- Casing round the left wheel of a cooker hood's double blower.
- Datum: wheel axis at the motor bracket's face; x back, y up, distances outward to the left.
- Wheel: 85 mm across, from 4 to 90 mm out. It draws air from both ends; the bracket is open.
- Bracket: M4 threads at (-49, -45.5) and (50.5, 58).
- Outlet: forward, to a window in a bulkhead at x = -59.4. The window is 94 mm long, centred 49 mm out, and 44 mm high, centred at y = 40.5.
- An installer may turn the blower to blow up or back. Turned about its shaft to blow up, its axis lies 55.6 mm behind the bulkhead and 15.6 mm higher than before; turned about the vertical to blow back, 62 mm behind the bulkhead and at the same height. The casing must then nearly close that window.
- Room: x = -59 to 61, y = -54 to 75, and 116 mm out, where the hatch that it is lifted through ends.
- Greasy air up to 70 C. It must come off for cleaning.
- 300,000 a year.

A spiral with an inlet in one end and an open other end is a natural moulding: it draws off its core in one direction. I use flame-retardant polypropylene, which resists grease and stands 70 C, with 2 mm walls and 0.6 degrees of draft.

The casing is 98 mm long and slips over the wheel from the left. Its gap to the wheel grows from about 3 mm at the tongue to about 20 mm under the top, so air gathers toward the outlet. The edge of the outlet's mouth has draft too: it stops 0.7 mm short of the bulkhead at the bracket and 1.7 mm short at the end wall. The end wall has a 72 mm inlet.

Two flat lugs, 3 mm thick, take the M4 screws to the bracket. Ribs run the full length along the bottom front and the upper back. When the blower is turned up or back, one of these sides faces the bulkhead, and its ribs cover the window to within a few millimetres.

The model, in CadQuery:

```python
"""Left scroll. The bracket's face is at z = 0, and outward (left) is -z."""

from math import radians, tan
import cadquery as cq

DRAFT = 0.6
M4_CLEAR = 4.5
SCROLL_L = 98
WHEEL_D = 84
SCROLL_SCREWS = [(-49, -45.5), (50.5, 58)]


def volute(wall, mouth, length):
    """The spiral casing, or the room a wall inside it, from its open side on."""
    sections = [
        cq.Workplane("XY", origin=(0, 0, z))
        .moveTo(mouth, 65 - i)
        .lineTo(-1, 65 - i)
        .tangentArcPoint((59 - i, 5), relative=False)
        .lineTo(59 - i, 2)
        .tangentArcPoint((3, i - 54), relative=False)
        .lineTo(0, i - 54)
        .tangentArcPoint((i - 48, -6), relative=False)
        .lineTo(i - 48, 14)
        .tangentArcPoint((-50, 16 + i), relative=False)
        .lineTo(mouth, 16 + i)
        .close()
        .val()
        for z, i in ((0, wall), (-length, wall + length * tan(radians(DRAFT))))
    ]
    return cq.Workplane(obj=cq.Solid.makeLoft(sections, True))


screw_plates = (
    cq.Workplane("XY")
    .polyline([(-56, -53), (-25.5, -53), (-25.5, -40), (-47, -20), (-56, -30)])
    .close()
    .extrude(-3)
    .edges(cq.selectors.NearestToPointSelector((-56, -30, -1.5)))
    .fillet(3)
    .union(
        cq.Workplane("XY")
        .polyline([(20, 64), (50, 31.5), (58, 31.5), (58, 64)])
        .close()
        .extrude(-3)
    )
)

# these two shut the bulkhead's windows once the blower is turned to a duct
shutters = (
    cq.Workplane("XY")
    .polyline([(-57, -54), (-25, -54), (-25, -44), (-27.8, -44), (-27.8, -51.2), (-57, -51.2)])
    .close()
    .polyline([(50, 31), (59, 31), (59, 64), (56.2, 64), (56.2, 33.8), (50, 33.8)])
    .close()
    .extrude(SCROLL_L, taper=0.5)
    .mirror("XY")
)

outlet = (
    cq.Workplane("XY", origin=(0, 0, -SCROLL_L))
    .center((-70 - 57.7) / 2, 35)
    .rect(70 - 57.7, 70)
    .extrude(SCROLL_L, taper=DRAFT)
)

inlet = cq.Workplane("XY", origin=(0, 0, -SCROLL_L)).circle((WHEEL_D - 12) / 2).extrude(3)

screw_holes = cq.Workplane("XY").pushPoints(SCROLL_SCREWS).circle(M4_CLEAR / 2).extrude(-3)

result = (
    volute(0, -62, SCROLL_L)
    .union(screw_plates)
    .union(shutters)
    .cut(volute(2, -64, SCROLL_L - 2))
    .cut(outlet)
    .cut(inlet)
    .cut(screw_holes)
)
```
